- 300 a year, for the palm of a robotic hand that grips tools, bottles and boxes of up to 20 kg in dry rooms.
- Job: give the metal palm a soft surface that objects don't slide on.
- Datum: centre of the wrist face; z to the fingers, x to the thumb, y to the back.
- It lies in a recess 0.8 mm deep in the palm cover and ends flush with the metal. The recess has 0.5 mm fillets along its foot.
- The recess runs from z = 12.1 to about 103, and round both sides to y = -1.7. On the little finger's side it ends near z = 79, with a rounded dip to about z = 76 at the edge.
- From z = 60 up, the front is flat at y = -21.5 for about 34 mm each side of the middle; toward the wrist the flat narrows and the sides grow rounder.
- Thumb opening: the recess curves round it, and narrows to x = 7.7 near z = 40.
- Two screw heads lie under it at (x, z) = (0, 94) and (21, 94) and must be reachable in service.
- Thin adhesive film holds it to the recess's floor, and lets it be peeled back.

Soft grip on a curved metal face points to silicone, pressed in a two-part mould that gives the curve and the texture in one step. The pad is 0.8 mm thick, to end flush; the film under it, 0.05 mm thick, lifts it by less than the moulding tolerance of about 0.1 mm.

Its outline is 0.5 mm smaller than the recess all round, so the edge clears the fillet and the pad lies flat on the floor. It wraps the rounded sides up to y = -2.2, which gives a grip at the palm's edges as well.

The flat front has cross grooves 0.6 mm wide at 1.5 mm pitch, inside a smooth border. They are 0.2 mm deep, which leaves 0.6 mm of silicone under them.

No holes are made for the two screws. The pad covers them, and is thin and flexible enough to peel back for service. The film must have silicone adhesive, as common acrylic film hardly sticks to silicone.

CAD program (build123d, mm):

```python
"""Palm pad."""

import math
from functools import cache
from build123d import *

WRIST_R = 21.5
COLLAR_H = 6.5
COVER_FOOT_Z = COLLAR_H + 0.1  # height of the palm cover's foot
PALM_ROWS = [(z, half, -WRIST_R, WRIST_R, *corners) for z, half, *corners in [
    (5, 21.4, 21.5, 21.5, 21.5), (9.5, 22.4, 21.1, 21.1, 22), (13, 25, 20.5, 21, 24), (18, 29.6, 19.5, 20.5, 27), (23.5, 33.7, 18, 20, 28.5), (29, 36.9, 16.5, 20, 28.5),
    (39, 40.8, 14, 19, 27), (50, 43.2, 11.5, 18, 23), (60, 44.1, 9.5, 16, 19), (78, 44.2, 7.5, 14, 16), (98, 43.6, 7.5, 13, 15), (121, 42, 7.5, 13, 15)]]
PALM_PAD_T = 0.8
RIM = 2.3
PAD_FOOT = 12.6
PAD_EDGE = -2.2
PALM_OUTLINE = [(-52, COVER_FOOT_Z), (52, COVER_FOOT_Z), (52, 22.4), (26.5, 22.4, 6), (9.5, 31, 13), (9.5, 53.6, 14.5), (52, 59.4), (52, 91.4), (25.5, 95.3, 10), (17.5, 104.7, 7),
                (2.5, 104.7, 7), (-4.5, 97, 7), (-16.5, 95.5, 7), (-24, 82.2, 5), (-52, 80.5)]
PALM_NOTCH = [(-17.5, 84), (-11.5, 75.8, 3), (-4, 84)]  # dip in the rim beside the little finger: y, z
RIB_PITCH, RIB_GROOVE = 1.5, (0.6, 0.2)
RIB_FIELD = [(-7, 16, 3), (7, 16, 3), (20, 30, 20), (33, 56, 30), (34.5, 103), (-34.5, 103), (-33, 56, 30), (-20, 30, 20)]


def side(x):
    """Sketch plane across x; its axes are y and z, and it extrudes toward +x."""
    return Plane.YZ.offset(x)


def front(y):
    """Sketch plane across y; its axes are x and z, and it extrudes toward -y."""
    return Plane.XZ.offset(-y)


def outline(corners):
    """A face through corners (a, b); a third number rounds that corner."""
    if sum(p[0] * q[1] - p[1] * q[0] for p, q in zip(corners, corners[1:] + corners[:1])) < 0:
        corners = corners[::-1]
    points, turns = [Vector(*c[:2]) for c in corners], []
    for k, (p, c) in enumerate(zip(points, corners)):
        if len(c) == 2:
            turns.append([p])
            continue
        a, b = (points[k - 1] - p).normalized(), (points[(k + 1) % len(points)] - p).normalized()
        half = math.acos(a.dot(b)) / 2
        run = c[2] / math.tan(half)
        turns.append([p + a * run, p + (a + b).normalized() * (c[2] / math.sin(half) - c[2]), p + b * run])
    edges = []
    for turn, following in zip(turns, turns[1:] + turns[:1]):
        if len(turn) == 3:
            edges.append(Edge.make_three_point_arc(*turn))
        edges.append(Edge.make_line(turn[-1], following[0]))
    return Face(Wire(edges))


def span(a0, a1, b0, b1, *radius):
    """A rectangle by its limits."""
    return outline([(a0, b0, *radius), (a1, b0, *radius), (a1, b1, *radius), (a0, b1, *radius)])


def section(z, half, y0, y1, nose, back_depth, back_width):
    """The palm's outline at height z: four flats joined by quarter ellipses."""
    fit, pull = min(1, 0.985 * (y1 - y0) / (nose + back_depth)), 0.552
    corners = []
    for sx, y, wide, deep in ((1, y0, nose, nose), (1, y1, back_width, -back_depth), (-1, y1, back_width, -back_depth), (-1, y0, nose, nose)):
        tip = Vector(sx * half, y, z)
        a, b = tip - Vector(sx * min(wide, 0.985 * half), 0), tip + Vector(0, deep * fit)
        corners.append([a, a + (tip - a) * pull, b + (tip - b) * pull, b][::1 if sx * deep > 0 else -1])
    return Wire([edge for c, following in zip(corners, corners[1:] + corners[:1]) for edge in (Edge.make_bezier(*c), Edge.make_line(c[-1], following[0]))])


def even(rows, count=22):
    """Rows at even steps on curves that never overshoot the given ones."""
    steps = [math.hypot(b[0] - a[0], max(abs(v - u) for u, v in zip(a[1:4], b[1:4]))) for a, b in zip(rows, rows[1:])]
    rates = [[(v - u) / h for u, v in zip(a, b)] for a, b, h in zip(rows, rows[1:], steps)]
    slopes = [rates[0], *([2 * p * q / (p + q) if p * q > 0 else 0 for p, q in zip(a, b)] for a, b in zip(rates, rates[1:])), rates[-1]]
    out = []
    for i in range(count):
        s, k = i * sum(steps) / (count - 1), 0
        while k < len(steps) - 1 and s > steps[k]:
            s, k = s - steps[k], k + 1
        t, h = s / steps[k], steps[k]
        out.append([(1 + 2 * t) * (1 - t) ** 2 * a + t * (1 - t) ** 2 * h * p + t * t * (3 - 2 * t) * b + t * t * (t - 1) * h * q
                    for a, b, p, q in zip(rows[k], rows[k + 1], slopes[k], slopes[k + 1])])
    return out


def skin(rows, wall=0):
    """The smooth solid through rows, or what lies a wall's thickness inside it."""
    rows, wires = even(rows), []
    for k, (z, half, y0, y1, *corners) in enumerate(rows):
        a, b = rows[max(k - 1, 0)], rows[min(k + 1, len(rows) - 1)]
        inset = [wall * math.hypot(1, (b[i] - a[i]) / (b[0] - a[0])) for i in (1, 2, 3)]
        wires.append(section(z, half - inset[0], y0 + inset[1], y1 - inset[2], *(c - wall for c in corners)))
    return Solid.make_loft(wires)


@cache
def palm_skin(wall=0):
    return skin(PALM_ROWS, wall)


@cache
def palm_pad_room(gap=0):
    with BuildPart() as room:
        with BuildSketch(front(PAD_EDGE + gap)):
            add(outline(PALM_OUTLINE))
            offset(amount=gap - RIM)
            add(span(-60, 60, 0, PAD_FOOT - gap), mode=Mode.SUBTRACT)
        extrude(amount=25)
        with BuildSketch(side(-38)):
            add(Pos(0, 1.5 * gap - RIM) * outline([(-20.5, 86), (*PALM_NOTCH[1][:1], PALM_NOTCH[1][1] - 1.2, 5), (-0.8, 86)]))
        extrude(amount=-15, mode=Mode.SUBTRACT)
        add(palm_skin(PALM_PAD_T), mode=Mode.SUBTRACT)
    return room.part


def palm_pad_skin():
    with BuildPart() as outside:
        add(palm_skin())
        with BuildSketch(front(RIB_GROOVE[1] - WRIST_R)):  # fine ribs, inside a smooth border
            add(outline(PALM_OUTLINE))
            offset(amount=-2 * RIM)
            add(outline(RIB_FIELD), mode=Mode.INTERSECT)
            for k in range(60):
                add(span(-50, 50, 15.2 + k * RIB_PITCH + RIB_GROOVE[0], 15.2 + (k + 1) * RIB_PITCH), mode=Mode.SUBTRACT)
        extrude(amount=1, mode=Mode.SUBTRACT)
    return outside.part


outside = palm_pad_skin()
room = palm_pad_room()

with BuildPart() as piece:
    add(outside)
    add(room, mode=Mode.INTERSECT)

result = piece.part
```
